Please design the middle limb of a three-phase transformer core for 50 Hz and 9.12 V a turn. Flux density must stay at or below 1.7 T. It runs continuously inside a closed tank in 40 °C surroundings, so losses matter.

Origin at the limb's centre. The upper and lower yokes have their middles at z = ±360. Each is notched at 45 degrees to take the limb's end, and will be stacked to the same packets as you choose.

The coils sit on an insulating cylinder of 198 mm bore. Four 12 mm rods, driven in between limb and cylinder, centre it. Inside the same bore, a tie 40 mm wide and 6 mm thick, insulation included, lies flat on the front of the limb and another on the back.

We make 300 transformers a year, with one such limb in each.

At 1.67 T the limb needs 9.12 / (4.44 × 50 × 1.67) = 0.0246 m² of steel inside a round bore. Even a square stack that filled the 198 mm bore would hold only about 188 cm² of steel and need 2.2 T, which the steel can't carry. Five packets, 180, 160, 135, 100 and 60 mm wide, hold 256 cm² gross, or 246 cm² at 96% steel.

The stack is 180 mm thick. Its outer packets give each 40 mm tie a flat seat, and the tie's corners still clear the bore. Beside the 135 mm packet is a corner for each rod: √(73.5² + 57²) + 6 = 99 mm, the bore's radius.

The sheets are 0.3 mm grain-oriented steel, which keeps losses low while the flux follows the grain. Both ends are therefore pointed at 45 degrees, 720 mm from tip to tip, so the flux turns at the mitre. The mitres are shifted 5 mm up and down in turn, every two sheets, so that they overlap the yokes' sheets and leave no straight gap. Shifting each packet as a whole would leave a straight joint through 9 to 30 mm of sheets and raise the losses there. The designers of the yokes and the outer limbs are asked to shift their sheets by the same 5 mm, every two sheets and in step with this limb's, since the outer limbs meet the same yoke sheets. The strips are sheared and stacked.

The model, in OpenSCAD:

```openscad
// Centre limb.

$fn = 96;

CORE_STEPS = [[180, 30], [160, 51], [135, 66], [100, 81], [60, 90]]; // width of the sheets, and how far their packet reaches from the middle
WINDOW_H = 540;
SHEET_T = 0.3;
PAIR_T = 2 * SHEET_T; // every packet is a whole number of pairs
SHEET_SHIFT = 5; // up and down in turn, every two sheets
YOKE_H = CORE_STEPS[0][0];
YOKE_Z = (WINDOW_H + YOKE_H) / 2; // from the middle of the core

module outline(h, s) {
    polygon([
        [0, s - YOKE_Z],
        [h, s + h - YOKE_Z],
        [h, s + YOKE_Z - h],
        [0, s + YOKE_Z],
        [-h, s + YOKE_Z - h],
        [-h, s + h - YOKE_Z]
    ]);
}

module stack() {
    for (k = [0 : len(CORE_STEPS) - 1]) {
        width = CORE_STEPS[k][0];
        reach = CORE_STEPS[k][1];
        inner = k > 0 ? CORE_STEPS[k - 1][1] : 0;
        for (side = [1, -1])
            for (n = [inner / PAIR_T : reach / PAIR_T - 1]) { // pairs, counted from the middle of the stack
                near = n * PAIR_T;
                far = (n + 1) * PAIR_T;
                rotate([90, 0, 0])
                    translate([0, 0, side > 0 ? near : -far])
                        linear_extrude(height = far - near)
                            outline(width / 2, side * (n % 2 == 0 ? 1 : -1) * SHEET_SHIFT);
            }
    }
}

stack();
```
